This cover closes the rod end of a small air cylinder at up to 8 bar and guides its 5.96 mm rod, which slides 3 mm at 60 mm/s. Measured from the housing's end face and the cylinder's axis, it enters a 14 mm seat 6.3 mm deep, where air arrives from the side between 3.75 and 6.25 mm deep and the piston comes to within 5.5 mm of the face; two M3 threads lie 10 mm to either side. A moving yoke, 8 mm wide, passes 2.2 mm in front of the face, and its thicker lower part begins 8.5 mm below the axis. The yearly need is 500, for dry indoor use.

The cover has to seal twice and carry a sliding rod, so I turn it from C360 brass, which cuts freely and makes a bearing without a separate bush. The rod runs in a 6 mm hole with 0.04 mm of play.

The flange is 2 mm thick, 0.2 mm behind the yoke. It is 26 mm round to take the screws and flatted to 16 mm, so it ends 8 mm below the axis, above the yoke's thick part.

The spigot is 13.96 mm in diameter and 4.5 mm long, which stops 1 mm short of the piston. It would cover part of the air inlet, so its last millimetre is coned to 12 mm.

An outer groove takes a static O-ring and an inner one, 2.5 mm wide, a lip seal for the rod. They lie almost at the same depth, with 1.25 mm of brass between them. Air pushes the cover out with 0.8 × 126 = 101 N, an easy load for two M3 screws.

The model, in CadQuery:

```python
"""Rod cover."""

import cadquery as cq

CLEAR = {2.5: 2.7, 3: 3.4, 4: 4.5}
LEAD_IN = 0.3
MOUTH = 0.2
PLAY = 0.04
BORE = 13
SEAT_D = BORE + 1
GROOVE_W = 2
GLAND = 1.25
COVER_GROOVE_D = SEAT_D - 2 * GLAND
LIP_GLAND, LIP_GROOVE_W = 1.5, 2.5  # the rod's seal is a pneumatic lip seal, in a groove P6 to JIS B 2401
COVER_D, COVER_FLATS, COVER_T, COVER_SCREWS = 26, 16, 2, 20
SPIGOT_D, SPIGOT_L, NOSE_D, NOSE_L = SEAT_D - PLAY, 4.5, SEAT_D - 2, 1  # the nose leaves the airway open
COVER_SEAL_AT, ROD_SEAL_AT = 1.7, 1.75  # inward from the end face
ROD_HOLE = 6


def turned(*points):
    """A solid of (radius, z) points, revolved about z."""
    return cq.Workplane("XZ").polyline(points).close().revolve(360, (0, 0), (0, 1))


def make_end_cover():
    # The flange lies on z = 0 and the spigot points down
    flange = (
        cq.Workplane("XY")
        .circle(COVER_D / 2)
        .extrude(COVER_T)
        .intersect(cq.Workplane("XY").rect(COVER_FLATS, COVER_D + 1).extrude(COVER_T))
        .cut(
            cq.Workplane("XY")
            .pushPoints([(0, -COVER_SCREWS / 2), (0, COVER_SCREWS / 2)])
            .circle(CLEAR[3] / 2)
            .extrude(COVER_T)
        )
    )
    # Spigot with a coned nose and the seal's groove
    spigot = turned(
        (0, 0),
        (SPIGOT_D / 2, 0),
        (SPIGOT_D / 2, -COVER_SEAL_AT + GROOVE_W / 2),
        (COVER_GROOVE_D / 2, -COVER_SEAL_AT + GROOVE_W / 2),
        (COVER_GROOVE_D / 2, -COVER_SEAL_AT - GROOVE_W / 2),
        (SPIGOT_D / 2, -COVER_SEAL_AT - GROOVE_W / 2),
        (SPIGOT_D / 2, NOSE_L - SPIGOT_L),
        (NOSE_D / 2, -SPIGOT_L),
        (0, -SPIGOT_L),
    )
    return flange.union(spigot)


# The rod's bearing and the groove of its seal
rod_room = turned(
    (0, -SPIGOT_L),
    (ROD_HOLE / 2 + LEAD_IN, -SPIGOT_L),
    (ROD_HOLE / 2, -SPIGOT_L + LEAD_IN),
    (ROD_HOLE / 2, -ROD_SEAL_AT - LIP_GROOVE_W / 2),
    (ROD_HOLE / 2 + LIP_GLAND, -ROD_SEAL_AT - LIP_GROOVE_W / 2),
    (ROD_HOLE / 2 + LIP_GLAND, -ROD_SEAL_AT + LIP_GROOVE_W / 2),
    (ROD_HOLE / 2, -ROD_SEAL_AT + LIP_GROOVE_W / 2),
    (ROD_HOLE / 2, COVER_T - MOUTH),
    (ROD_HOLE / 2 + MOUTH, COVER_T),
    (0, COVER_T),
)

result = make_end_cover().cut(rod_room)
```
